Between a grease pump and its divider valve we want one block that joins the feed line, the riser to the divider and a pressure switch. It carries up to 345 bar and has no moving parts. Yearly quantity: 2,000.

It sits on an upright steel wing, 5 mm thick, with two 7 mm holes. The lower hole, at the wing's face, is the datum. The upper hole is 36 mm nearer the pump and 50 mm higher.

All fittings are G1/8 with 8 mm of thread and a captive face seal.
- Feed: points away from the wing. Axis 5 mm toward the pump and 17 mm up, seat 48 mm out.
- Riser: points away from the pump. Axis 28 mm out and 33 mm up, seat 8 mm from the datum.
- Switch elbow: on the side toward the pump.

A flange of the wing juts out 21 mm below the datum. Expect mud, washing and -20 to 60 °C.

Nothing slides in this block, so it needs no hard steel. I mill it from 6061-T6, which doesn't rust. At 54 x 48 x 70 mm it weighs about 0.5 kg, where steel would weigh 1.4 kg on the wing.

The feed's seat sets the 48 mm depth. Width and height leave 6.7 and 7.7 mm of metal beyond the upper bolt's hole.

The passages are straight 6 mm drillings. The switch's port is level with the feed's, so one drilling from that side meets the feed. The riser lies 16 mm higher. A drilling from below links the two levels, and its mouth is a fourth G1/8 port, closed by a plug. The underside stays 12 mm above the wing's flange, which leaves room for the plug's head.

The thinnest wall round a port is 8.1 mm, beside the feed. Taken as a tube it sees 34.5 x (13² + 4.87²) / (13² - 4.87²) = 46 MPa. Stress is higher where drillings cross, so the block is to be proof-tested.

CAD program (FreeCAD, mm):

```python
"""Manifold.

The origin is the block's lower corner on the wing, on the side away from the pump.
X points toward the pump, Y out from the wing, Z up. The brief's datum lies at (8, 0, 9).
"""

from math import radians, tan

import FreeCAD as App
import Part
from FreeCAD import Vector

X, Y, Z = Vector(1, 0, 0), Vector(0, 1, 0), Vector(0, 0, 1)
G8 = (9.73, 0.907)
ENGAGE8 = 8
MANIFOLD = (54, 48, 70)
MANIFOLD_BOLTS, MANIFOLD_Y, MANIFOLD_IN, MANIFOLD_OUT, FEED_X = [(8, 9), (44, 59)], 28, 26, 42, 13
SLOPE = tan(radians(90 - 118 / 2))  # of the drill point


def pipe_port(at, along, across, d, depth):
    """A tapped G 1/8 mouth and the bore behind it. Depth is that of the full diameter.

    The seam of the round faces lies on the side of across, clear of the small faces where bores meet.
    """
    thread, core, r = G8[0] / 2, round(G8[0] - G8[1], 1) / 2, d / 2
    length, core_depth = ENGAGE8 + 1.5, ENGAGE8 + 3
    points = [(0, 0), (thread, 0), (thread, length), (core, length), (core, core_depth),
              (r, core_depth + (core - r) * SLOPE), (r, depth), (0, depth + r * SLOPE), (0, 0)]
    side = Vector(across).normalize()
    profile = Part.makePolygon([at + side * x + along * y for x, y in points])
    return Part.Face(profile).revolve(at, along, 360)


def manifold_holes():
    w, t, h = MANIFOLD
    return [pipe_port(Vector(FEED_X, t, MANIFOLD_IN), -Y, X, 6, t - MANIFOLD_Y + 2),
            pipe_port(Vector(w, MANIFOLD_Y, MANIFOLD_IN), -X, Vector(0, 2, 1), 6, w - FEED_X + 2),
            pipe_port(Vector(0, MANIFOLD_Y, MANIFOLD_OUT), X, -Z, 6, w / 2 + 2),
            pipe_port(Vector(w / 2, MANIFOLD_Y, 0), Z, -X, 6, MANIFOLD_OUT + 2),
            *[Part.makeCylinder(6.6 / 2, t, Vector(x, 0, z), Y) for x, z in MANIFOLD_BOLTS]]


block = Part.makeBox(*MANIFOLD)
result = block.cut(manifold_holes())
Part.show(result)
```
